A reel clamp closes each of its two jaws with a hydraulic cylinder. The cylinder's fixed end is pinned between two of these parts on a flat steel frame, 30 mm thick. A notch in the frame starts 30 mm from the pin's axis, on the side away from the cylinder's rod.

Measured from the frame's face:
- The pin is 25 mm in diameter, with its axis 42 mm out and parallel to the face.
- The cylinder's eye is 30 mm wide and 50 mm across, with 0.3 mm play on each side. The cylinder lies along the frame and pulls parallel to it.
- Each grip pulls with 28.3 kN; the relief valve limits it to 37 kN. A pair shares the load equally.
- The pin must not turn, yet must come out for service.
- The clamp works indoors and grips many times a day.

48 pieces are needed a year.

The pull runs parallel to the frame, 42 mm out, so each lug is a short cantilever with its greatest stress at the frame. I make it broad in the direction of the pull: 56 mm, with parallel sides and a round end of 28 mm radius about the pin. There is no narrow neck.

In 12 mm S355 plate, half of 28.3 kN gives 6 × 14,150 × 42 / (12 × 56²) = 95 MPa at the root in each grip, and 124 MPa at the relief valve's limit. The pin presses on its hole with at most 18,500 / (12 × 25) = 62 MPa.

The lugs are laser-cut and welded to the frame all round. Each pair's 25 mm holes are drilled and reamed in line afterwards, so welding can't misalign the pin. The pin is tight in one lug only, which stops it turning.

With the frame as drawn, the weld can't go all round. A notch that starts 30 mm from the pin's axis leaves 30 − 28 = 2 mm beyond the lugs, at the end that each grip puts in tension, and a fillet with a 6 mm throat needs 8.5 mm there. I ask the frame's designer to move the notch at each pair out by 10 mm before the frame is cut, to start 40 mm from the pin's axis; that leaves 12 mm for the weld. I don't trim the lugs instead: with 49.5 mm left at the root, the 95 MPa of each grip would rise to 121 MPa, at a weld that is loaded many times a day.

The part in CadQuery (millimetres):

```python
"""Frame lug. Welded on at x = 0; the pin lies the length away."""

import cadquery as cq

PIN_D = 25
WALL = 20
CARRIAGE_Y = -62
SLEW_Y = CARRIAGE_Y - WALL
SLEW_H = 101
SPACER_T = 50
FRAME_Y = SLEW_Y - SLEW_H - SPACER_T
FRAME_T = 30
FRAME_FRONT = FRAME_Y - FRAME_T
RAM_Y = FRAME_FRONT - 42
LUG_T = 12
LUG_R = 28

FRAME_LUG = FRAME_FRONT - RAM_Y
length = FRAME_LUG

lug = (
    cq.Workplane("XY")
    .moveTo(0, -LUG_R)
    .lineTo(length, -LUG_R)
    .threePointArc((length + LUG_R, 0), (length, LUG_R))
    .lineTo(0, LUG_R)
    .close()
    .moveTo(length, 0)
    .circle(PIN_D / 2)
    .extrude(LUG_T / 2, both=True)
)

result = lug
```
